Control cabinet for a strip scanner, 20 a year. Datum: centre of the back wall's outer face; x into the cabinet, y along it, z up.

The back bolts to two legs with M6 screws at y ±240, z -120 and 50, and takes a tray bracket with two M6 at y -91 and -135, z -63. A beam passes overhead at z 153, from y -40 to 40, and a stop block on its side reaches y 78. A cross member on the legs lies against the back from z 73 to 153. The floor is at z -212.

Inside, a 345 x 250 mm mounting plate stands at x 10 on four M5 screws at y -60 and 265, z ±115. Its devices reach x 130.

The door is a flat 600 x 300 mm plate on foam, with M5 screws at y -260, 0 and 260, z ±137. It hangs on two M6 pins at y ±130, z 137.

Also needed: a filter fan and an outlet filter (92 mm square cut-outs), a stop button at the front end, three 22 mm controls at the rear end, an earth stud, and M16 glands: seven in the back, three in the rear end, two on top.

The door's plate fixes the face at 600 x 300 mm. Devices reaching x 130 set the depth, and 142 mm leaves 12 mm in front of them. The top lies at z 150, 3 mm under the beam.

The box is folded from one blank of 1.5 mm DC01 steel, laser cut with all its openings, so no hole is marked out by hand. The corner seams are filled with sealer before painting.

The upper and lower walls end in lips 22 mm wide. They stiffen the opening, carry the foam and take pressed-in M5 nuts and the door's pins. The end walls have no lips, so wiring hands get in more easily.

The fan sits low in the front end and the outlet high in the rear end, so air crosses the devices. Stop button, main switch, key switch and reset button have no holes here. In the ends they would sit too low: the stop button above the fan would be 306 mm above the floor and the main switch 112 mm, where IEC 60204-1 asks for at least 600 mm, and even the cabinet's top is only 362 mm up. They go into a control box beside the machine, clear of its moving frame. That box is asked of the scanner's designer, with four 22.5 mm holes whose centres lie 0.6 to 1.7 m above the floor (z 388 to 1488). The brief still puts the four on the cabinet's ends, and the lead engineer is asked to correct that.

The rear end has a 16.3 mm hole at x 108, z -55 for a thirteenth M16 gland, as the other twelve are taken: it passes one ten-core lead from stop button (4), key switch (4) and reset button (2). The mains lead goes through the main switch first, then in by its own gland.

Four 7.1 mm holes in the back take pressed standoffs for the mounting plate.

The part in FreeCAD (millimetres):

```python
"""Cabinet. Folded from one blank."""

import math
import FreeCAD as App
import Part
from FreeCAD import Vector

X, Y, Z = Vector(1, 0, 0), Vector(0, 1, 0), Vector(0, 0, 1)
BOTH = (-1, 1)
CLEARANCE = {3: 3.4, 4: 4.5, 5: 5.5, 6: 6.6, 8: 9}
CLINCH = {4: (5.4, 7.9), 5: (6.4, 8.7)}  # hole and body of a clinch nut
SIDE = 80
SLOT_AT = 20
HALF = SIDE / 2
FOOT_Y = 260
FOOT_PLATE_Z, FOOT_PLATE_T = 40, 10
LEG_L = 235
LEG_Z = FOOT_PLATE_Z + FOOT_PLATE_T
BASE_TOP = LEG_Z + LEG_L + SIDE
CAR_FACE = 70
SADDLE_T = 20
A1_Z = BASE_TOP + HALF
SADDLE_Z = A1_Z + CAR_FACE
CABINET_Z = 212
CABINET_D, CABINET_L, CABINET_H, CABINET_T, CABINET_LIP = 142, 600, 300, 1.5, 22
VENT_AT = (75, -68)
VENT_CUT = 92
OUTLET_AT = (75, 68)
PANEL_FROM, PANEL_TO, PANEL_H = -70, 275, 250  # mounting plate
WALL_GLANDS = ((-128, 15), (-98, 15), (-128, 45), (-98, 45), (-113, -15), (-160, 30), (-160, 60))
REAR_GLANDS, TOP_GLANDS = ((35, -128), (50, -8), (66, -128), (108, -55)), ((35, 92), (70, 92))  # the last at the rear passes the control box's lead

TURN_PINS = 8
CHAIN_HOVER = 2
TURN_STEP = 180 / TURN_PINS
BIG_CHAIN_PITCH, BIG_CHAIN_HEIGHT, BIG_CHAIN_Y = 50, 35, -113
BIG_CHAIN_FOOT = BIG_CHAIN_HEIGHT / 2 + CHAIN_HOVER
BIG_CHAIN_RISE = BIG_CHAIN_PITCH / math.tan(math.radians(TURN_STEP / 2))
BIG_FIXED_Z = SADDLE_Z + SADDLE_T - BIG_CHAIN_FOOT - BIG_CHAIN_RISE
TRAY_T = 1.5
RUNNER_H = 20
TRAY_Z = BIG_FIXED_Z - BIG_CHAIN_FOOT - TRAY_T
RUNNER_Z = TRAY_Z - RUNNER_H
TRAY_SCREW_Y = 22


def slab(xs, ys, zs):
    """A block between two values on each axis."""
    spans = [sorted(s) for s in (xs, ys, zs)]
    return Part.makeBox(*(b - a for a, b in spans), Vector(*(a for a, _ in spans)))


def across(size):
    return -size / 2, size / 2


def grid(us, vs):
    return [(u, v) for u in us for v in vs]


def pair(size):
    return -size, size


def plain(points, into, d):
    """Cutters for holes through the sheet, from their mouths."""
    return [Part.makeCylinder(d / 2, CABINET_T + 2, Vector(*p) - into, into) for p in points]


def round_along_y(block, r):
    return block.makeFillet(r, [e for e in block.Edges if e.BoundBox.YLength > 1])


def round_back(block, r):
    """Rounds the upright edges at the back wall."""
    return block.makeFillet(r, [e for e in block.Edges if e.BoundBox.ZLength > 1 and e.CenterOfMass.x < CABINET_D / 2])


CABINET_SCREWS = [(0, y, z) for y, z in grid(pair(FOOT_Y - SLOT_AT), (-120, 50))]
CABINET_ANGLE_SCREWS = [(0, BIG_CHAIN_Y + y, RUNNER_Z - 34 - CABINET_Z) for y in pair(TRAY_SCREW_Y)]
DOOR_BOLTS = grid((-260, 0, 260), across(CABINET_H - 26))
DOOR_PINS = [(y, DOOR_BOLTS[-1][1]) for y in pair(130)]  # the door hangs on these while its screws are out
PANEL_SCREWS = [(0, y, z) for y, z in grid((PANEL_FROM + 10, PANEL_TO - 10), across(PANEL_H - 20))]
EARTH_AT = (0, -190, -100)
STANDOFF_D, GLAND_HOLE = 7.1, 16.3

# The corner seams and reliefs are filled with seam sealer before coating
t = CABINET_T

# Back, top and bottom with the front lips
outside = round_along_y(slab((0, CABINET_D), pair(CABINET_L / 2 - 2.5 * t), across(CABINET_H)), 2 * t)
inside = round_along_y(slab((t, CABINET_D - t), across(CABINET_L), across(CABINET_H - 2 * t)), t)
opening = slab((CABINET_D / 2, CABINET_D + 1), across(CABINET_L), across(CABINET_H - 2 * CABINET_LIP))
lipped = outside.cut(inside).cut(opening)

# Back and side walls
outside = round_back(slab((0, CABINET_D), across(CABINET_L), pair(CABINET_H / 2 - 2.5 * t)), 2 * t)
inside = round_back(slab((t, CABINET_D + 1), across(CABINET_L - 2 * t), across(CABINET_H)), t)
walls = outside.cut(inside)

sheets, cutters = [walls], []
for side in BOTH:
    wall = (side * CABINET_L / 2, side * (CABINET_L / 2 - t))
    sheets.append(slab((3 * t, CABINET_D), wall, across(CABINET_H)))
    sheets.append(slab((3 * t, CABINET_D - 3 * t), pair(CABINET_L / 2 - t - 0.2), (side * CABINET_H / 2, side * (CABINET_H / 2 - t))))
    at = VENT_AT if side < 0 else OUTLET_AT
    through = (side * (CABINET_L / 2 + 1), side * (CABINET_L / 2 - t - 1))
    cutters.append(slab([at[0] + u for u in across(VENT_CUT)], through, [at[1] + v for v in across(VENT_CUT)]))
cabinet = lipped.multiFuse(sheets).removeSplitter()

cutters += (
    plain(CABINET_SCREWS + CABINET_ANGLE_SCREWS, X, CLEARANCE[6])
    + plain(PANEL_SCREWS, X, STANDOFF_D)
    + plain([EARTH_AT], X, 6)
    + plain([(0, y, z) for y, z in WALL_GLANDS], X, GLAND_HOLE)
    + plain([(x, CABINET_L / 2, z) for x, z in REAR_GLANDS], -Y, GLAND_HOLE)
    + plain([(x, y, CABINET_H / 2) for x, y in TOP_GLANDS], -Z, GLAND_HOLE)
    + plain([(CABINET_D, y, z) for y, z in DOOR_PINS], -X, 6)
    + plain([(CABINET_D, y, z) for y, z in DOOR_BOLTS], -X, CLINCH[5][0])
)
cabinet = cabinet.cut(cutters)

result = cabinet
Part.show(result)
```
